At each end of an electrolyser stack a live steel plate, 200 x 360 mm with 4 mm corners, is clamped towards an earthed end plate. Design the layer that insulates one from the other. The difference is up to 110 V, and at least 2.5 mm must remain between them.

Positions are from the plate's centre, x across and z up. Plastic stubs of 24 mm pass through at x ±65, at z -153 in front and z 153 at the rear; no live metal may show round them. Four plastic bars of 8 mm pass at (-65, ±125), (65, -125) and (82, 125). The live plate's cable tab, 20 mm wide at x 25, rises from its upper edge past the top of the end plate at z 225. Steel rods of 10 mm stand at x ±109 and along z ±204, so stay inside them.

The clamp presses with 59 kN cold and 71 kN warm, at 60 °C, with drips of potassium hydroxide. One design should serve both ends, and a fitter should see from above that it lies the right way round. Quantity: 40 a year.

EPDM of an insulating grade stands hot lye and evens out the clamp load between two steel plates. The grade must be named in the order, as many black EPDM sheets hold enough carbon to conduct. At 40 a year it is laser-cut from sheet, so no tool is needed.

The sheet is 3 mm thick, half a millimetre over the required gap. Its edge is flush with the live plate's, so the path over a wet edge is also only 3 mm; that is the weak spot to keep clean, and the thickness should be checked under load. Above the liner the live plate's cable tab faces the end plate across 3 mm of air, and that gap must be kept clean too.

Holes for the stubs are 23.4 mm and for the bars 7.4 mm, each 0.6 mm under size. The rubber therefore closes round the stubs and hides the live plate behind. All four stub positions are cut, which lets one piece serve front and rear; the two unused holes leave a 3 mm air gap between solid plates.

A tab 6 mm wide and 10 mm high at x -15 shows on top which way the liner lies. It ends at z 190, below the upper rods.

CAD program (FreeCAD, mm):

```python
"""Liner. Insulates a terminal plate from its end plate. It closes round the stubs, so that a port hole shows no live metal.

It is drawn lying flat: the brief's z runs along y here, and the thickness along z.
"""

import FreeCAD as App
import Part
from FreeCAD import Vector

PORT_X, PORT_Z = 65, 153
ALIGN_X, ALIGN_Z, ALIGN_D = 65, 125, 8.5
KEY_BAR_X = 82  # the upper right bar stands off the pattern, so that the liner goes on only one way
BAR_D = 8
PACK_W, PACK_H, PACK_R = 200, 360, 4
LINER_T = 3
LINER_GRIP = 0.6  # how tight its holes are on the bars and stubs
KEY_X, KEY_W, KEY_H, KEY_R = -15, 6, 10, 1
STUB_D = 24
INLETS = [(-PORT_X, -PORT_Z), (PORT_X, -PORT_Z)]  # catholyte, anolyte
OUTLETS = [(-PORT_X, PORT_Z), (PORT_X, PORT_Z)]  # hydrogen, oxygen
MANIFOLDS = INLETS + OUTLETS
ALIGNERS = [(-ALIGN_X, -ALIGN_Z), (-ALIGN_X, ALIGN_Z), (ALIGN_X, -ALIGN_Z), (KEY_BAR_X, ALIGN_Z)]


def layer_outline(thickness, hole_d, holes=MANIFOLDS, bar_hole=ALIGN_D, bars=ALIGNERS):
    """The liner without its tab: outline, holes for the stubs and holes for the alignment bars."""
    outline = Part.makeBox(PACK_W, PACK_H, thickness, Vector(-PACK_W / 2, -PACK_H / 2, 0))
    corners = [e for e in outline.Edges if e.BoundBox.ZLength > thickness / 2]
    outline = outline.makeFillet(PACK_R, corners)
    cutters = [Part.makeCylinder(hole_d / 2, thickness + 2, Vector(x, y, -1)) for x, y in holes]
    cutters += [Part.makeCylinder(bar_hole / 2, thickness + 2, Vector(x, y, -1)) for x, y in bars]
    return outline.cut(cutters)


def top_tab(thickness, x, width, height, radius):
    """A small tab on the upper edge of a layer."""
    tab = Part.makeBox(width, height, thickness, Vector(x - width / 2, PACK_H / 2, 0))
    corners = [
        e for e in tab.Edges
        if e.BoundBox.ZLength > thickness / 2 and e.CenterOfMass.y > PACK_H / 2 + height / 2
    ]
    return tab.makeFillet(radius, corners)


outline = layer_outline(LINER_T, STUB_D - LINER_GRIP, bar_hole=BAR_D - LINER_GRIP)
key = top_tab(LINER_T, KEY_X, KEY_W, KEY_H, KEY_R)

result = outline.fuse(key).removeSplitter()
Part.show(result)
```
